A metal upright stands in the outer wall of an exoskeleton's boot, right beside the ankle bone. It needs a soft face. Positions are from the ankle axis, forward and up.

- The upright's inner face is flat and lies 38 mm from the boot's middle. The ankle may reach 35 mm from it.
- The face is 40 mm wide below (±20). Above −34 mm it widens forward to 35 mm, with its top there at 8 mm. Round the axis it is a disc of 12.5 mm radius.
- Two pins end just under the face: a 12 mm one on the axis, 1 mm deep, and an 8 mm one 27 mm forward of it, 0.2 mm deep.
- The insole's top is at −81 mm; don't press on it.
- Left and right uprights are mirror images.
- It is rubbed at every step, gets damp, and is replaced when worn.
- 80 a year.

Between metal at 38 mm and an ankle at 35 mm there is room for exactly 3 mm, so the pad is 3 mm foam sheet. It is closed-cell EVA, which hardly takes up water.

It covers the whole face, because any bare edge would lie against the bone. The outline follows the upright's, with its rounded forward lobe and the disc round the axis, and stops at −80.5 mm, half a millimetre above the insole.

A flat piece of even thickness has no hand: turned over, it fits the other boot. The sheet is therefore bought plain, as a sticky back would give it a hand. Contact adhesive goes on the metal and on the side that meets it, and is left to become touch-dry before the two are pressed together. A worn pad is peeled off. One cutting pattern therefore serves all 80. It is laser-cut, so no cutting tool has to be made. There are no holes, which keeps the ends of the pins behind it covered.

The model, in build123d:

```python
"""Upright pad."""

from math import cos, radians, sin, tan
from build123d import *

ANKLE_HEIGHT = 119
HEEL_PIN = (27, 0)
UPRIGHT_HALF = 20


def polar(radius, angle):
    return radius * sin(radians(angle)), -radius * cos(radians(angle))


def rounded(corners):
    """A face inside (x, y, radius) corners."""
    bends = []
    for before, (x, y, r), after in zip((corners[-1], *corners), corners, (*corners[1:], corners[0])):
        corner = Vector(x, y)
        a, b = ((Vector(*p[:2]) - corner).normalized() for p in (before, after))
        half = radians(a.get_angle(b)) / 2
        round_it = r and half < radians(89.8)
        bends.append([corner + a * (r / tan(half)), corner + (a + b).normalized() * (r / sin(half) - r), corner + b * (r / tan(half))] if round_it else [corner])
    edges = [Edge.make_three_point_arc(*bend) for bend in bends if len(bend) == 3]
    edges += [Edge.make_line(a[-1], b[0]) for a, b in zip(bends, bends[1:] + bends[:1]) if (a[-1] - b[0]).length > 1e-6]
    face = Face(Wire(edges))
    return face if face.normal_at().Z > 0 else -face


HEEL_TOP, PLATE_T, INSOLE_T, UPRIGHT_PAD_T = 35, 6, 3, 3
FORK_TOP = 8
FORK_ROOT = 12.5
UPRIGHT_LEDGE = HEEL_TOP - PLATE_T - ANKLE_HEIGHT


def upright_outline(foot):
    front = HEEL_PIN[0] + FORK_TOP
    with BuildSketch() as outline:
        add(rounded([(-UPRIGHT_HALF, foot, 0), (UPRIGHT_HALF, foot, 0), (UPRIGHT_HALF, -34, 20), (front, -12, 12), (front, FORK_TOP, FORK_TOP), (0, FORK_TOP, 0), (*polar(FORK_ROOT, 250), 0), (-UPRIGHT_HALF, -16, 20)]))
        Circle(FORK_ROOT)
        fillet(vertices().sort_by_distance((FORK_TOP, FORK_TOP, 0))[0], 5.2)
    return outline.sketch


def upright_pad_outline():
    return upright_outline(UPRIGHT_LEDGE + PLATE_T + INSOLE_T + 0.5)


with BuildPart() as pad:
    add(upright_pad_outline())
    extrude(amount=UPRIGHT_PAD_T / 2, both=True)

result = pad.part
```
